Two loudspeakers in a robot's chest play backward through holes in its rear shell, and the hollow body serves as their box. This part must keep the sound in front of the cones apart from the air in the body. Measured from the robot's vertical axis, the speakers' foam gaskets lie 29 mm behind it, centred 55 mm to each side and 1,140 mm above the floor; their flanges are 52 mm square and the cones 43 mm across. The shell's holes fill a 41 mm circle behind each. Its curved ABS inside lies about 61 mm behind the axis in the middle, and 46 mm at 80 mm to the side. The shell comes off for service while the speakers stay. Screw heads between the speakers reach 30 mm. Each flange is held by four screws on a 42 mm square, whose heads are 5.5 mm across and reach 32 mm. Thirty are needed a year.

Each speaker needs a short closed tube from its gasket to the shell. The shell curves in two directions, so the tubes' far ends must follow it. I print the part in PA12 powder, which gives that surface without a tool.

The tubes are 46 mm inside, clear of both the 43 mm cone and the 41 mm field of holes, and 51 mm outside, within the 52 mm flange and 1.4 mm clear of its screw heads. Their front ends are flat and stand at 31 mm, 2 mm behind the gaskets. Each carries a self-adhesive ring of soft closed-cell foam, 46 mm inside, 51 mm outside and 3 mm thick, which is squeezed by 1 mm when the shell goes on. Tubes that reached to 29 mm would only touch the gaskets, with no squeeze, so a small error in the shell or the print would open a gap and let the sound into the body. The tubes' lengths run from about 15 mm at the outer side to 29 mm near the middle. The rear ends stand 0.15 mm off the shell, which is the room for glue. Glued there, the duct comes away with the shell and leaves the speakers in place.

A web 3 mm thick joins the tubes and sets their 110 mm spacing, so both are glued in one go. It starts 6 mm behind the gaskets, clear of the screw heads.

The part in build123d (millimetres):

```python
"""Speaker duct."""

import math
from bisect import bisect
from functools import cache
from itertools import accumulate
from build123d import *

TORSO = [(440, 91, -75, 63, 2.2), (520, 92, -77, 64, 2.2), (600, 98, -82, 69, 2.2), (690, 112, -90, 78, 2.2), (780, 123, -96, 86, 2.2), (850, 117, -91, 81, 2.2),
         (912, 97, -79, 64, 2.2), (980, 93, -76, 60, 2.3), (1060, 100, -75, 60, 2.4), (1140, 109, -72, 64, 2.5), (1230, 121, -65, 69, 2.5), (1310, 130, -59, 70, 2.5),
         (1350, 130, -59, 68, 2.5), (1378, 121, -57, 63, 2.4), (1400, 102, -51, 55, 2.3), (1416, 74, -39, 44, 2.1), (1428, 34, -16, 22, 2)]
WAIST = 912
WALL = 3
GLUE = 0.15
COLUMN_BACK = 24
TRAY_T = 3.04
SPEAKER_X = 55
SPEAKER_Z = 1140
DUCT = (46, 51)
DUCT_SEAL = (3, 1)  # the foam ring on each tube's front end: its thickness and its squeeze
Y = Vector(0, 1, 0)
FAR = 500


def both(size):
    return -size, size


def grid(xs, ys, zs):
    """Every point with these coordinates."""
    xs, ys, zs = (v if isinstance(v, (tuple, list)) else [v] for v in (xs, ys, zs))
    return [Vector(x, y, z) for z in zs for y in ys for x in xs]


def block(x=both(FAR), y=both(FAR), z=(-FAR, 4 * FAR)):
    (x0, x1), (y0, y1), (z0, z1) = sorted(x), sorted(y), sorted(z)
    return Solid.make_box(x1 - x0, y1 - y0, z1 - z0, Plane((x0, y0, z0)))


def rod(d, start, way, length):
    return Solid.make_cylinder(d / 2, length, Plane(origin=start, z_dir=way))


def cut(*solids):
    add(list(solids), mode=Mode.SUBTRACT)


def keep(solid):
    add(solid, mode=Mode.INTERSECT)


def holes(d, points, way, depth):
    cut(*[rod(d, p, way, depth) for p in points])


def blend(rows, z):
    """The row at any height, on curves that never overshoot the given ones."""
    def rate(j):
        return [(v - u) / (rows[j + 1][0] - rows[j][0]) for u, v in zip(rows[j][1:], rows[j + 1][1:])]

    def slope(j):
        return rate(min(j, len(rows) - 2)) if j in (0, len(rows) - 1) else [2 * p * q / (p + q) if p * q > 0 else 0 for p, q in zip(rate(j - 1), rate(j))]

    k = min(max(bisect([row[0] for row in rows], z) - 1, 0), len(rows) - 2)
    step = rows[k + 1][0] - rows[k][0]
    t = (z - rows[k][0]) / step
    return [(1 + 2 * t) * (1 - t) ** 2 * a + t * (1 - t) ** 2 * step * p + t * t * (3 - 2 * t) * b + t * t * (t - 1) * step * q
            for a, b, p, q in zip(rows[k][1:], rows[k + 1][1:], slope(k), slope(k + 1))]


def radius(u, v, a, b, n):
    return (abs(u / a) ** n + abs(v / b) ** n) ** (-1 / n)


def oval(rows, widest=None):
    """The surface through rows, as a function of bearing and height; it is widest halfway from front to back, or at this y."""
    def surface(turn, z):
        a, front, back, n = blend(rows, z)
        mid, u, v = (front + back) / 2 if widest is None else widest, a * math.sin(turn), (back - front) / 2 * math.cos(turn)
        r = radius(u, v, a, back - mid if v > 0 else mid - front, n)
        return Vector(u * r, mid + v * r, z)
    return surface


def skin(surface, z0, z1, wall=0.0, rows=24, around=40):
    """A solid lofted through even sections of a surface, or the room inside its wall."""
    fine = [z0 + (z1 - z0) * k / 200 for k in range(201)]
    run = [0, *accumulate(max((surface(t, b) - surface(t, a)).length for t in (0, 1.6, 2, math.pi)) for a, b in zip(fine, fine[1:]))]
    wires = []
    for k in range(rows):
        along = run[-1] * k / (rows - 1)
        i = min(bisect(run, along) - 1, 199)
        z, ring = fine[i] + (fine[i + 1] - fine[i]) * (along - run[i]) / (run[i + 1] - run[i]), []
        for t in (2 * math.pi * j / around for j in range(around)):
            outward = (surface(t, z + 0.2) - surface(t, z - 0.2)).cross(surface(t + 0.01, z) - surface(t - 0.01, z)).normalized()
            ring.append(surface(t, z) - outward * wall)
        if k in (0, rows - 1):
            ring = [Vector(p.X, p.Y, sum(q.Z for q in ring) / around) for p in ring]
        wires.append(Wire([Edge.make_spline(ring, periodic=True, parameters=list(range(around + 1)))]))
    return Solid.make_loft(wires)


@cache
def trunk(wall=0.0):
    return skin(oval(TORSO, 0), WAIST - 20, TORSO[-1][0], wall, 30)


@cache
def make_speaker_duct():
    """Glued behind the grilles, it closes on the speakers' gaskets: the body is their box."""
    face = COLUMN_BACK + TRAY_T + 2
    with BuildPart() as duct:
        add([rod(DUCT[1], p, Y, FAR) for p in grid(both(SPEAKER_X), face + DUCT_SEAL[0] - DUCT_SEAL[1], SPEAKER_Z)])
        add(block(both(SPEAKER_X), (face + 6, FAR), (SPEAKER_Z - 1.5, SPEAKER_Z + 1.5)))
        holes(DUCT[0], grid(both(SPEAKER_X), face, SPEAKER_Z), Y, FAR)
        keep(trunk(WALL + GLUE))
    return duct.part


result = make_speaker_duct()
```
